Design the lever that carries a cam's lift to a valve push rod. Its datum is the pivot axis at mid-width: x out along the arm, y along the pivot, z up the rod.

- Pivot: a fixed, hardened 24.96 mm shaft. Neighbours leave 29.2 mm along it. The lever swings 11° up from rest.
- Roller: 38 mm across, 14 wide, axis at x 65, z -28. Its pin is 16.03 × 29 mm, with oil inlets on top at y ±10.6.
- Push rod cup: a steel insert 18.04 across and 9 high, at x 68, top at z 16, with a 1.8 mm central oil hole.
- Oil: 3 to 5 bar, up to 120 °C, from 3 mm shaft ports at y 0 facing +x and -x. It must reach the cup and one pin inlet.

The rod pushes down with 5 kN, the roller up with 5.5 kN; allow 1.5 times. 48,000 a year.

The roller sits nearly under the cup, so the head takes the force and the arm can be a ribbed web. Ductile iron is strong enough and runs on the hardened shaft without a bush. It is sand cast, parted through the pivot, with 2.5 mm of stock on the sides.

The 14.4 mm fork is milled from solid, as stock on both faces would leave only 9.4 mm to cast. Its cheeks are 7.3 mm thick.

A pocket keeps the front port open as the lever swings. From there a 7 mm gallery runs to a well under the cup. Drilled through the hub's back, it misses the rear port; the shaft covers its entry.

A cross branch, closed by a ball, meets the pin's feed. That feed is drilled up through the cheek's tip: from above it would come within 0.3 mm of the cup's seat. The pin's press fit sets the iron slightly at this feed.

The part in CadQuery (millimetres):

```python
"""Valve lever."""

from math import cos, radians, sin, tan
import cadquery as cq

SIDE_PLAY = 0.4  # of a roller in its fork
CHAMFER = 0.5
PIVOT_D = 25
HUB_W, WEB_W, HEAD_W, WEB_TOP, LENGTH = 29, 26.5, 29, 3, 84
SOCKET_X, BOSS_R, WALL_DRAFT, ROOT_R = 68, 14.5, 4, 6
PIN_X, PIN_D, CHEEK_R, ROLLER_W, SLOT_X, SLOT_R, FEED_Y = 65, 16, 13, 14, 40, 6.5, 10.6  # pin, fork and roller
HUB_R, TOP, RIB_TOP, RIB_W = 18, 16, 13.5, 14
UNDER, PIN_DROP, SLOT_ROOF = 10.5, 28, 8  # below the pivot
SLOT_FILLET = 1
DRAFT, STOCK, BLEND, FILLET, CAST_EDGE, SEAM = 1.5, 2.5, 6, 3, 0.8, 0.4
OVERSIZE = 36  # half width of a lever before it is trimmed to its plan
HOLLOW_X, HUB_FLARE, BOSS_FLARE, HUB_RELIEF = 16, 7.5, 12, 2
RELIEF_X, SWELL_X, NOSE_X = (-11, 1), (48, 58), (75, 79)
LOBE_R, LOBE_Y, BOSS_FLAT = 4, 10.5, 12.5  # the socket boss has a lobe on one side and a flat at the nose
GALLERY_D, GALLERY_DROP, GALLERY_ANGLE = 7, 6, 6.5  # it passes under the pivot's axis, so that its entry misses the rear port
POCKET_D, POCKET_W, POCKET_DEPTH = 20, 5, 1.5  # in the pivot bore; it joins the front port to the gallery over the whole swing
WELL_D, WELL_AHEAD, GALLERY_SHORT = 7, 0.5, 3  # from the pin; gallery and branch open only into the well, and are deburred through it
BRANCH_D, BRANCH_Z, FEED_D, OVERLAP = 3.8, -4, 3.5, 1.5  # the branch lies low, so that its crossing with the feed is deburred from the pin hole
BALL_SEAT_D = 3.93
BALL_SEAT = 4
BALL_LEAD = 0.2
SOCKET_D = 18
SOCKET_H = 9


def rounded(*corners):
    """A face through the corners (u, v), or (u, v, radius)."""
    points = [corner[:2] for corner in corners]
    face = cq.Sketch().polygon([*points, points[0]])
    for u, v, radius in (corner for corner in corners if len(corner) == 3):
        face = face.vertices(cq.selectors.NearestToPointSelector((u, v, 0))).fillet(radius).reset()
    return face


def symmetric(*corners):
    """A rounded face from the corners on one side of the u axis."""
    return rounded(*[(u, -v, *radius) for u, v, *radius in corners], *corners[::-1])


def drafted(plan):
    """The room inside a plan, with draft both ways from the parting."""
    half = cq.Workplane("XY").placeSketch(plan).extrude(2 * PIN_DROP, taper=DRAFT)
    return half.mirror("XY", union=True)


def drilling(at, along, d, depth):
    """What a twist drill takes out, from its approach to its point."""
    hole = (
        cq.Workplane("XZ")
        .polyline([(0, -1), (d / 2, -1), (d / 2, depth), (0, depth + d / 2 / tan(radians(59)))])
        .close()
        .revolve(360, (0, 0, 0), (0, 1, 0))
    )
    return cq.Workplane(obj=hole.val().moved(cq.Plane(at, normal=along).location))


def oil_ways():
    """Mouth, direction, diameter and depth of the gallery, the well under the socket, the cross branch and the pin's feed."""
    rise = radians(GALLERY_ANGLE)
    mouth = (GALLERY_DROP * sin(rise) - HUB_R * cos(rise), 0, -HUB_R * sin(rise) - GALLERY_DROP * cos(rise))
    slope = (cos(rise), 0, sin(rise))
    floor, tip, side = TOP - SOCKET_H, PIN_DROP + CHEEK_R, HEAD_W / 2
    return {"gallery": (mouth, slope, GALLERY_D, HUB_R + PIN_X - GALLERY_SHORT),
            "well": ((PIN_X + WELL_AHEAD, 0, floor), (0, 0, -1), WELL_D, floor - BRANCH_Z),
            "branch": ((PIN_X, -side, BRANCH_Z), (0, 1, 0), BRANCH_D, side + FEED_Y - OVERLAP),
            # drilled up through the cheek's tip; the pin covers that entry, as the shaft covers the gallery's
            "feed": ((PIN_X, FEED_Y, -tip), (0, 0, 1), FEED_D, tip + BRANCH_Z)}


def underside():
    """Side view of the hub, the web below the parting, and the fork."""
    front, back, end = PIN_X - CHEEK_R, PIN_X + CHEEK_R, LENGTH + BLEND
    return (
        rounded((0, 0), (0, -UNDER), (front - 1, -UNDER, BLEND), (front, -PIN_DROP), (back, -PIN_DROP),
                (back + 1, -UNDER, FILLET), (end, 2 - UNDER), (end, 0))
        .push([(PIN_X, -PIN_DROP)])
        .circle(CHEEK_R)
        .reset()
        .circle(HUB_R)
        .polygon([(-HUB_R - SEAM, -0.2), (-HUB_R + SEAM, -3), (-HUB_R + SEAM, 3),
                  (-HUB_R - SEAM, 0.2), (-HUB_R - SEAM, -0.2)])  # parting seam
        .clean()
        .reset()
        .vertices(cq.selectors.NearestToPointSelector((HUB_R, -UNDER, 0)))
        .fillet(BLEND)
        .reset()
    )


def inner_edges(height, end=LENGTH + 2):
    """Selects the edges at a height that don't lie on the rim of an untrimmed lever."""
    return cq.selectors.BoxSelector((HUB_R / 2 + 1, 1 - OVERSIZE, height - 0.1), (end, OVERSIZE - 1, height + 0.1))


def valve_casting():
    web, pad = WEB_W / 2, HUB_W / 2 + STOCK
    # Rib, flared into the hub and the socket boss, on the web
    rib = (
        symmetric((-HUB_R, 2 * OVERSIZE), (HOLLOW_X, 2 * OVERSIZE), (HOLLOW_X, RIB_W / 2, HUB_FLARE), (SOCKET_X, RIB_W / 2))
        .push([(SOCKET_X, 0)])
        .circle(BOSS_R)
        .clean()
        .reset()
        .vertices(cq.selectors.BoxSelector((SOCKET_X / 2, -BOSS_R, -1), (SOCKET_X, BOSS_R, 1)))
        .fillet(BOSS_FLARE)
        .reset()
    )
    casting = (
        cq.Workplane("XY")
        .placeSketch(rib)
        .extrude(TOP + 1, taper=WALL_DRAFT)
        .union(cq.Workplane("XY").box(3 * LENGTH, 2 * OVERSIZE, WEB_TOP, centered=(True, True, False)))
        .intersect(cq.Workplane("XY").box(2 * LENGTH, 2 * OVERSIZE, 2 * TOP, centered=(False, True, False)))
    )
    casting = casting.edges(inner_edges(WEB_TOP)).fillet(ROOT_R)
    # The boss stands above the rib
    rim, rise = BOSS_R - 1.9, TOP - RIB_TOP
    above = (
        cq.Workplane("XZ", origin=(SOCKET_X, 0, 0))
        .placeSketch(rounded((0, TOP), (rim, TOP, 1), (rim + rise, RIB_TOP, rise), (LENGTH, RIB_TOP),
                             (LENGTH, 2 * TOP), (0, 2 * TOP)))
        .revolve(360, (0, 0, 0), (0, 1, 0))
    )
    casting = casting.cut(above)
    casting = casting.edges("|X").edges(inner_edges(RIB_TOP)).fillet(CAST_EDGE)
    nose = (
        cq.Workplane("XZ", origin=(0, OVERSIZE, 0))
        .polyline([(LENGTH, WEB_TOP), (LENGTH, TOP + 1), (SOCKET_X + BOSS_FLAT, TOP + 1), (SOCKET_X + BOSS_FLAT, TOP)])
        .close()
        .extrude(2 * OVERSIZE)
    )
    lobe = (
        cq.Workplane(obj=cq.Solid.makeCone(LOBE_R + 1, LOBE_R, TOP, cq.Vector(SOCKET_X, LOBE_Y, 0)))
        .edges(">Z")
        .fillet(FILLET / 2)
    )
    casting = casting.cut(nose).union(lobe)
    # Hub and fork
    casting = casting.union(
        cq.Workplane("XZ", origin=(0, OVERSIZE, 0)).placeSketch(underside()).extrude(2 * OVERSIZE)
    )
    casting = casting.edges(inner_edges(RIB_TOP, HOLLOW_X - 3)).fillet(BLEND)  # where the hub rises from the rib
    # Plan, with pads for the hub faces and the cheeks
    plan = symmetric((-HUB_R - 2, pad), (RELIEF_X[0], pad, FILLET), (RELIEF_X[1], web, BLEND), (SWELL_X[0], web, 20),
                     (SWELL_X[1], pad, BLEND), (NOSE_X[0], pad, FILLET), (NOSE_X[1], web, 2), (LENGTH, web, FILLET))
    casting = casting.intersect(drafted(plan))
    # Bevelled ends of the hub
    hub = (
        cq.Workplane("XY")
        .placeSketch(symmetric((0, pad + 1), (HUB_R - HUB_RELIEF - STOCK - 1, pad + 1), (HUB_R, HUB_W / 2 - HUB_RELIEF)))
        .revolve(360, (0, 0, 0), (0, 1, 0))
        .intersect(drafted(symmetric((-2 * HUB_R, pad), (2 * HUB_R, pad))))
    )
    return casting.union(hub)


# Hub faces and cheeks
body = valve_casting().intersect(cq.Workplane("XY").box(3 * LENGTH, HEAD_W, 4 * PIN_DROP))

# Fork
slot_w = ROLLER_W + SIDE_PLAY
slot = (
    cq.Workplane("XY", origin=(0, 0, -SLOT_ROOF))
    .placeSketch(symmetric((SLOT_X, slot_w / 2, SLOT_R), (LENGTH + 10, slot_w / 2)))
    .extrude(-2 * PIN_DROP)
    .faces(">Z")
    .edges()
    .fillet(SLOT_FILLET)
)
body = body.cut(slot)

# Pivot, pin holes and socket seat
for side in (1, -1):
    hub_face = cq.Plane((0, side * HUB_W / 2, 0), (1, 0, 0), (0, side, 0))
    cheek = cq.Plane((PIN_X, side * HEAD_W / 2, -PIN_DROP), (1, 0, 0), (0, side, 0))
    body = (
        body.copyWorkplane(cq.Workplane(hub_face))
        .cskHole(PIVOT_D, PIVOT_D + 2 * CHAMFER, 90, HUB_W)
        .copyWorkplane(cq.Workplane(cheek))
        .cskHole(PIN_D, PIN_D + 2 * CHAMFER, 90, HEAD_W / 2)
    )
body = (
    body.copyWorkplane(cq.Workplane("XY", origin=(SOCKET_X, 0, TOP)))
    .cskHole(SOCKET_D, SOCKET_D + 2 * CHAMFER, 90, SOCKET_H)
)

# Oil ways
pocket = (
    cq.Workplane("XZ", origin=((PIVOT_D - POCKET_D) / 2 + POCKET_DEPTH, POCKET_W / 2, 0))
    .circle(POCKET_D / 2)
    .extrude(POCKET_W)
)
body = body.cut(pocket)
for way in oil_ways().values():
    body = body.cut(drilling(*way))

# A ball closes the mouth of the branch
ball_seat = cq.Plane(oil_ways()["branch"][0], (1, 0, 0), (0, -1, 0))
body = (
    body.copyWorkplane(cq.Workplane(ball_seat))
    .cskHole(BALL_SEAT_D, BALL_SEAT_D + 2 * BALL_LEAD, 90, BALL_SEAT)
)

result = body
```
